In a robot's wrist joint, the gear's output ring and a slim roller bearing must turn as one. This hub joins them. Datum: the output ring's rear face, Z away from the output.
- Output ring: Ø59.99, with clearance holes for twelve M3 screws on Ø54, at 22.5° steps from 45°, every fourth place empty from the first. The screws arrive from the front and reach z = 6.5.
- Bearing's inner ring: bore 60, from z = 1.5 to 9.5. Its outside is Ø67, and only this ring may be touched.
- A plate behind the bearing clamps it with eight M3 screws on Ø54, every 45° from 56.25°.
- A flexible gear cup, Ø43.2, stands still inside while the hub turns.
- A ring nut with a Ø71 bore surrounds the front.
- Tilt: 19 Nm at work. Torque: 54 Nm at peak.
- 1,800 a year.

Twenty M3 threads in a narrow ring ask for steel. C45 turns well and needs no hardening, since nothing rolls on the hub itself.

A lip 2.5 high reaches forward over the output ring and centres it on Ø60. Behind it, a Ø63.5 shoulder supports the bearing's inner ring and stays clear of the Ø67 track. The journal is Ø60.01, a light press fit. It ends 0.1 mm short of the ring's rear face, so the plate clamps the bearing and not the hub.

The bore is 46, which leaves 1.4 mm round the gear cup and a wall of 7 mm. An M3 thread on Ø54 then has 1.5 mm of steel outside it and 2.5 inside. Both sets of threads go right through, so they are quick to tap and leave no blind ends for chips. Neighbouring threads keep 2.3 mm between them.

The part in CadQuery (millimetres):

```python
"""Small spline hub. Z runs the brief's way, but from the housing's mouth: the output ring's rear face lies at z = 12.5."""

import math
import cadquery as cq

GAP = 1  # running gap between two links
PILOT = 2.5
TIGHT = 0.01  # on the diameter of a bearing's journal: k5
LEAD = 0.5  # lead-in chamfer
SPOKES = 4
SPLINE_HOLES = 16
ROLLER_BORE = 60
ROLLER_W = 8
SHOULDER_D, SHOULDER_T, SPLINE_HUB_BORE = 63.5, 1.5, 46  # a hub carries the inner ring and takes the output screws
RETAINER_NIP = 0.1
RETAINER_SCREWS = 8


def stacked(j):
    """Works out where each part of a joint begins, from the housing's mouth inward."""
    j.z_flange = j.web - GAP
    j.z_gear = j.z_flange + j.plate_t
    j.z_rollers = j.z_gear + j.spline_l + SHOULDER_T
    j.spoke_angle = 360 / j.coupling_n  # midway between two coupling screws
    return j


@stacked
class Small:
    """Joints 4 to 6"""
    coupling_n = 8
    web, plate_t = 4, 3
    spline_d, spline_l, out_pcd, out_m = 60, 6.5, 54, 3


def polar(r, angle):
    return (r * math.cos(math.radians(angle)), r * math.sin(math.radians(angle)))


def circle_of(pcd, n, start=0):
    return [polar(pcd / 2, start + k * 360 / n) for k in range(n)]


def chamfered(points):
    """An outline of (r, z) corners; a third number breaks that corner."""
    out = []
    for before, p, after in zip(points[-1:] + points, points, points[1:] + points[:1]):
        for q in (before, after) if len(p) > 2 else (None,):
            t = p[2] / math.dist(p[:2], q[:2]) if q else 0
            out.append((p[0] + t * (q[0] - p[0]), p[1] + t * (q[1] - p[1])) if q else p)
    return out


def output_bolts(j):
    """The screws through the output ring: every fourth of its sixteen holes, from the first, stays empty."""
    holes = circle_of(j.out_pcd, SPLINE_HOLES, j.spoke_angle)
    return [p for k, p in enumerate(holes) if k % (SPLINE_HOLES // SPOKES)]


def spline_hub_outline():
    """A lip centres the circular spline; behind it lie the bearing's shoulder and journal."""
    j, bore, journal = Small, SPLINE_HUB_BORE / 2, (ROLLER_BORE + TIGHT) / 2
    face, end = j.z_rollers - SHOULDER_T, j.z_rollers + ROLLER_W - RETAINER_NIP
    return [(bore, face, 0.3), (j.spline_d / 2, face), (j.spline_d / 2, face - PILOT, 0.3), (SHOULDER_D / 2, face - PILOT, 0.3),
            (SHOULDER_D / 2, j.z_rollers), (journal, j.z_rollers), (journal, end, LEAD), (bore, end, 0.3)]


def retainer_screws():
    """Midway between the circular spline's holes."""
    return circle_of(Small.out_pcd, RETAINER_SCREWS, Small.spoke_angle + 180 / SPLINE_HOLES)


result = (
    cq.Workplane("XZ")
    .polyline(chamfered(spline_hub_outline()))
    .close()
    .revolve(360, (0, 0, 0), (0, 1, 0))
    .faces(">Z")
    .workplane(origin=(0, 0, 0))
    .pushPoints(output_bolts(Small) + retainer_screws())
    .hole(Small.out_m)
)
```
